We need the end hook for a hanging chain that carries bird feeders outdoors all year. There are two to a chain, so 200,000 a year.

On one side it holds the chain's last eye: coated round wire 2.07 mm thick, 4.6 mm wide inside, already painted and not to be opened. The hook goes on by hand without tools and mustn't fall off when the chain is slack. On the other side it drops over a bracket, or takes a feeder's bail, of up to 14 mm. The user does this with one gloved hand. A wire bail that a gust lifts 10 mm has to stay on.

The two bearing points pull directly apart. The load is 67 N at rest, with no permanent set at 100 N. Keep it cheap: the whole chain sells for very little.

Two different jobs suggest an S with unequal bows, bent in one plane from a single wire.

The large bow is 18 mm inside. Its 11 mm tip leans in to a 16.2 mm mouth, which passes a 14 mm bar, and a bail must rise nearly 14 mm to escape. At 100 N the moment is 100 × 10 = 1,000 N mm. In 2.0 mm wire that makes about 1,410 MPa with the curve and the direct pull, so I use spring wire of at least 1,650 MPa yield.

The small bow is 6 mm inside, the tightest bend I allow in this wire: 1.5 diameters in radius. Its 12 mm tail stops 1.6 mm from the shank. The eye's 2.07 mm wire springs it aside by nearly 0.5 mm on the way in and can't drop out. A 0.3 mm chamfer on both ends leads the wire in and blunts the tip.

The wire is bought galvanised, because plating the bent hard wire could embrittle it.

The part in CadQuery (millimetres):

```python
"""Hook."""

from math import asin, cos, degrees, radians, sin
import cadquery as cq

WIRE = 2.0
BOW_SPACING = 22.0
LARGE_R, LARGE_WRAP, HOOK_TIP = 10.0, 189, 11.0
SMALL_R, SMALL_WRAP, HOOK_TAIL = 4.0, 201, 12.0  # a gap of 1.6: the end link snaps in at about 20 N and stays in
HOOK_CHAMFER = 0.3  # blunts the tip, and leads the link into the gap
HOOK_SLANT = asin((LARGE_R + SMALL_R) / BOW_SPACING)


def bow(x, start, radius, wrap, tail):
    """A bow and its straight tail: the bow's start, middle and end, and the tail's end."""
    centre = cq.Vector(x, 0)
    angles = [radians(start - turn) for turn in (0, wrap / 2, wrap)]
    first, middle, last = [centre + cq.Vector(cos(a), sin(a)) * radius for a in angles]
    way = cq.Vector(sin(angles[-1]), -cos(angles[-1]))
    return first, middle, last, last + way * tail


large = bow(BOW_SPACING, degrees(HOOK_SLANT) + 90, LARGE_R, LARGE_WRAP, HOOK_TIP)
small = bow(0, degrees(HOOK_SLANT) - 90, SMALL_R, SMALL_WRAP, HOOK_TAIL)

path = (
    cq.Workplane("XY")
    .moveTo(small[3].x, small[3].y)
    .lineTo(small[2].x, small[2].y)
    .threePointArc(small[1].toTuple()[:2], small[0].toTuple()[:2])
    .lineTo(large[0].x, large[0].y)
    .threePointArc(large[1].toTuple()[:2], large[2].toTuple()[:2])
    .lineTo(large[3].x, large[3].y)
    .wire()
)

result = (
    cq.Workplane(cq.Plane(origin=small[3], xDir=(0, 0, 1), normal=small[2] - small[3]))
    .circle(WIRE / 2)
    .sweep(path)
    .faces("%PLANE")
    .edges()
    .chamfer(HOOK_CHAMFER)
)
```
